- Insulates one stator tooth of a 230 V servo motor and carries its coil: 44 turns of 0.75 mm wire, wound before it goes on the tooth.
- Tooth: 5.2 mm wide, 44.8 mm along the motor, from 22.1 to 34 mm from the axis. It is loaded from outside, and a yoke then closes the slots at 34.
- Neighbouring coils stand at 30°; each keeps 0.28 mm from the plane between them, for a separator.
- The separator's 0.5 mm lips lie on the slot floor at 22.1 and reach to 4.02 mm from the tooth's centreline.
- A ring board rests on the rear end, 7 mm beyond the steel.
- Class F, 155 °C; varnished in place.
- Twelve a motor, 72,000 a year.

Winding off the core allows a closed, one-piece bobbin, so no seam lies between wire and steel. PPS-GF40 stands the 155 °C and fills thin walls; 72,000 a year pays for a mould with a slide.

- The wall along the tooth is 0.9 mm at the outer end, thin because it takes copper room.
- The hole is 5.4 × 45.3 mm there and widens by 0.5° a side toward the end that goes on first. That releases the slide and guides the bobbin onto the tooth.
- The cheeks leave 9.46 mm, enough for eleven turns side by side.
- The inner cheek is stepped: its edges stand 0.56 mm off the slot floor, so the separator's lips slip beneath them.
- The outer cheek is longer and reaches 7 mm past the steel at both ends; its rear end carries the board.
- The mould parts along the middle of both cheeks, which taper 0.5° each way.

CAD program (FreeCAD, mm):

```python
"""Tooth insulator. A one-piece bobbin, with no seam between wire and tooth. Its foot is rebated for the slot liners' lips."""

import math
import FreeCAD as App
import Part
from FreeCAD import Vector

GLUE_GAP = 0.03
CORE_DRAFT = 0.5  # degrees a side, in the hole and on the cheeks
SLOTS = 12
STATOR_SHEET = 0.35
STATOR_SHEETS = 128
TOOTH_W = 5.2
TOOTH_FROM = 22.1
YOKE_FROM = 34
BOBBIN_WALL, BOBBIN_END, BOBBIN_PLAY, FOOT_T, CHEEK_T, CHEEK_L, BACK_L = 0.9, 1, 0.06, 1.46, 0.98, 5.2, 7  # the foot is the inner cheek
HOLE_SIDE_PLAY, HOLE_END_PLAY = 0.2, 0.5  # of a bobbin on its tooth; the stack is built to height, within half a sheet
LINER_T, LINER_LAP = 0.5, 2  # along the lap and round the cheek's edge it is 2.7 mm from wire to iron
STACK_L = STATOR_SHEET * STATOR_SHEETS
HALF_SLOT, COIL_FROM, COIL_TO = 180 / SLOTS, TOOTH_FROM + FOOT_T, YOKE_FROM - CHEEK_T
TUBE_W, TUBE_L = TOOTH_W + HOLE_SIDE_PLAY + 2 * BOBBIN_WALL, STACK_L + HOLE_END_PLAY + 2 * BOBBIN_END


def slope(degrees):
    return math.tan(math.radians(degrees))


def coil_side(x):
    """Half the width that a tooth's coil and bobbin have at x along it, up to the slot liner's web."""
    return x * slope(HALF_SLOT) - (LINER_T / 2 + GLUE_GAP) / math.cos(math.radians(HALF_SLOT))


def lip_edge(x):
    """How near to the tooth's middle a slot liner's lip comes at x."""
    return coil_side(x) - LINER_LAP


def bobbin_hole():
    """The tooth's room in its bobbin; it is wider at the end that goes on first."""
    y = (TOOTH_W + HOLE_SIDE_PLAY) / 2
    z = (STACK_L + HOLE_END_PLAY) / 2
    draft = (YOKE_FROM - TOOTH_FROM) * slope(CORE_DRAFT)
    hole = Part.makeWedge(-y - draft, TOOTH_FROM, -z - draft, -z, -y,
                          y + draft, YOKE_FROM, z + draft, z, y)
    # a wedge narrows along y; turn it to lie along the tooth
    return hole.rotated(Vector(0, 0, 0), Vector(0, 0, 1), -90)


rebate = TOOTH_FROM + LINER_T + 2 * GLUE_GAP
tube = Part.makeBox(COIL_TO + CHEEK_T / 2 - rebate, TUBE_W, TUBE_L, Vector(rebate, -TUBE_W / 2, -TUBE_L / 2))
tube = tube.makeFillet(BOBBIN_END, [e for e in tube.Edges if e.BoundBox.XLength > 1])

cheeks = []
for start, end, high, wide in ((TOOTH_FROM + GLUE_GAP, COIL_FROM, CHEEK_L, lip_edge(COIL_FROM) - BOBBIN_PLAY), (rebate, COIL_FROM, CHEEK_L, coil_side(rebate)),
                               (COIL_TO, YOKE_FROM - GLUE_GAP, BACK_L, coil_side(COIL_TO))):
    z = STACK_L / 2 + high
    draft = wide * slope(CORE_DRAFT)
    half = Part.makeWedge(start, 0, -z, -z + draft, start + draft,
                          end, wide, z, z - draft, end - draft)
    cheeks += [half, half.mirror(Vector(0, 0, 0), Vector(0, 1, 0))]

bobbin = tube.multiFuse(cheeks).removeSplitter()
bobbin = bobbin.cut(bobbin_hole()).removeSplitter()

result = bobbin
Part.show(result)
```
